- Closes the back of a vehicle's end housing against spray from the tyres. Lamps' cables and switches lie inside.
- Datum: centreline, top of the housing's floor.
- Side skirts: inner faces at ±1,485 mm. Deck underside: 723 up.
- Two girders run through, centred on ±380. Each has a 210 mm wide bottom flange with its underside 225 up, and a body 180 wide above it.
- The girders are already in place, and the plate is brought up from below.
- A cable bundle passes in a 200 mm grommet on the centreline, 525 up.
- No load beyond its own weight.
- 60 a year.

With nothing to carry, 5 mm S355 sheet is enough, laser cut in one piece of 2,966 × 723 mm and welded to the floor. A plate of the full 2,970 mm has no play between the skirts, and jams on its way up if the welded frame is even slightly narrow. This one leaves 2 mm at each skirt.

The girders decide the outline. Since the plate must rise past them, each passage is a slot open at the top, 212 mm wide and 499 deep. That leaves 1 mm round the flange.

The price of a straight slot is a gap of 16 mm beside each web, above the flange. A closer fit would need the plate in several pieces. These slits and the gaps at the skirts let in some spray, so what lies behind must be sealed in itself.

The grommet's hole is cut in the same pass, between the two slots.

The part in CadQuery (millimetres):

```python
"""End bulkhead. The back of an end housing, slotted for the girders.

Drawn lying flat: x runs across from the centreline, y is the height above the floor.
"""

import cadquery as cq

WIDTH = 3000
LOADING_Z = 1700
SIDE_X = WIDTH / 2
PAD_T, DECK_T = 30, 12
DECK_Z = LOADING_Z - PAD_T
UNDER_Z = DECK_Z - DECK_T
EDGE_T = 15
EDGE_X = SIDE_X - EDGE_T
NOSE_Z = 925
FLOOR_T = 10
BULKHEAD_T = 5
BULKHEAD_PLAY = 2  # at each skirt, so that the plate can rise between them
GIRDER_X = 380
GIRDER_Z = 1160
FLANGE_W = 210
MIDDLE_WAY_Z = 1460
MIDDLE_WAY_D = 200

z0, top = NOSE_Z + FLOOR_T, UNDER_Z - NOSE_Z - FLOOR_T
slot = GIRDER_Z - z0 - 1

side = EDGE_X - BULKHEAD_PLAY

result = (
    cq.Workplane("XY")
    .box(2 * side, top, BULKHEAD_T, centered=(True, False, False))
    .faces(">Z")
    .workplane(origin=(0, 0, 0))
    .pushPoints([(x, (slot + top) / 2) for x in (-GIRDER_X, GIRDER_X)])
    .rect(FLANGE_W + 2, top - slot)
    .cutThruAll()
    .faces(">Z")
    .workplane(origin=(0, 0, 0))
    .pushPoints([(0, MIDDLE_WAY_Z - z0)])
    .hole(MIDDLE_WAY_D)
)
```
